This fitting hangs the end of a bed's side rail on the headboard or footboard, and must let go again for moving house. Take the corner where the two faces meet as zero: the rail's inner face is the plane x = 0 with the rail on its +x side, running away along +y. Two M8 button-head bolts stand out of the end panel at x = -18 mm, one 57 mm above the other. The rail has a 25 mm plywood core. A lifting frame passes 12 mm from the end panel and, over its bolt heads, 8 mm from the rail. A sitter puts 1.1 kN down on the joint, and a lean on the headboard pulls it along the rail with 1.35 kN. The bed uses two of this hand, 2,000 a year.

Two hooks that drop over the bolts carry the sitter by shape, and tightening the bolts clamps the joint. The bracket is 3 mm S355 sheet, laser cut, bent once and powder coated, so it needs no press tool.

The hooked flange is 32 mm wide and 107 mm high. Its two 9 mm slots open at the free edge and rise to round seats 57 mm apart. The lean bends this flange beside the fold: 1,350 N x 12 mm / 160 mm³ = 101 MPa. Plate, washer and bolt head together stand 9 mm high, inside the 12 mm gap.

The other flange lies 44 mm along the rail. Four countersunk 4.5 mm holes take wood screws, whose heads stay flush beside the moving frame. They are staggered at 20 and 34 mm from the corner.

The part in OpenSCAD (millimetres):

```openscad
// Mirrored hook bracket.

$fn = 96;

PLATE = 3;
HOOK_H = 107;
HOOK_W = 32;
HOOK_LEG = 44;
HOOK_X = 18;
HOOK_SEATS = [20, 77];
HOOK_SCREWS = [[20, 14], [34, 40], [20, 67], [34, 93]];
CLEAR = [[4, 4.5], [5, 5.5], [6, 6.6], [8, 9]];

eps = 0.01;

function arc(c, r, from, to, n = $fn / 4) =
    [for (i = [0:n]) let (w = from + (to - from) * i / n) c + r * [cos(w), sin(w)]];

// Strip with one bend: legs along x and y, inner radius t.
module bent_angle(a, b, t, height) {
    bend = [2 * t, 2 * t];
    linear_extrude(height)
        polygon(concat(
            [[a, 0], [a, t]],
            arc(bend, t, 270, 180),
            [[t, b], [0, b]],
            arc(bend, 2 * t, 180, 270)
        ));
}

// Cuts a profile drawn in x and z through the hook plate.
module cut_plate() {
    translate([0, PLATE + eps, 0])
        rotate([90, 0, 0])
            linear_extrude(PLATE + 2 * eps)
                children();
}

module slot(z) {
    inner = HOOK_X - lookup(8, CLEAR) / 2;
    outer = HOOK_X + lookup(8, CLEAR) / 2;
    translate([HOOK_X, z])
        circle(d = lookup(8, CLEAR));
    polygon([
        [outer, z],
        [inner, z],
        [inner, z - 22],
        [HOOK_W, z - 40],
        [HOOK_W + eps, z - 40],
        [HOOK_W + eps, z - 13],
        [outer, z - 13]
    ]);
}

module corner() {
    polygon([
        [HOOK_W - 5, HOOK_H],
        [HOOK_W, HOOK_H - 5],
        [HOOK_W + eps, HOOK_H - 5],
        [HOOK_W + eps, HOOK_H + eps],
        [HOOK_W - 5, HOOK_H + eps]
    ]);
}

// Screw hole through the plate, with a 90 degree countersink at the top.
module csk_hole(d, csk) {
    translate([0, 0, -PLATE - eps])
        cylinder(h = PLATE + 2 * eps, d = d);
    translate([0, 0, -csk / 2])
        cylinder(h = csk / 2 + eps, r1 = 0, r2 = csk / 2 + eps);
}

// Stands in a corner: the hooks lie along x, the leg on the rail along y.
module hook_bracket() {
    difference() {
        bent_angle(HOOK_W, HOOK_LEG, PLATE, HOOK_H);

        for (z = HOOK_SEATS)
            cut_plate() slot(z);

        cut_plate() corner();

        for (p = HOOK_SCREWS)
            translate([PLATE, p[0], p[1]])
                rotate([0, 90, 0])
                    csk_hole(lookup(4, CLEAR), 8);
    }
}

mirror([1, 0, 0]) hook_bracket();
```
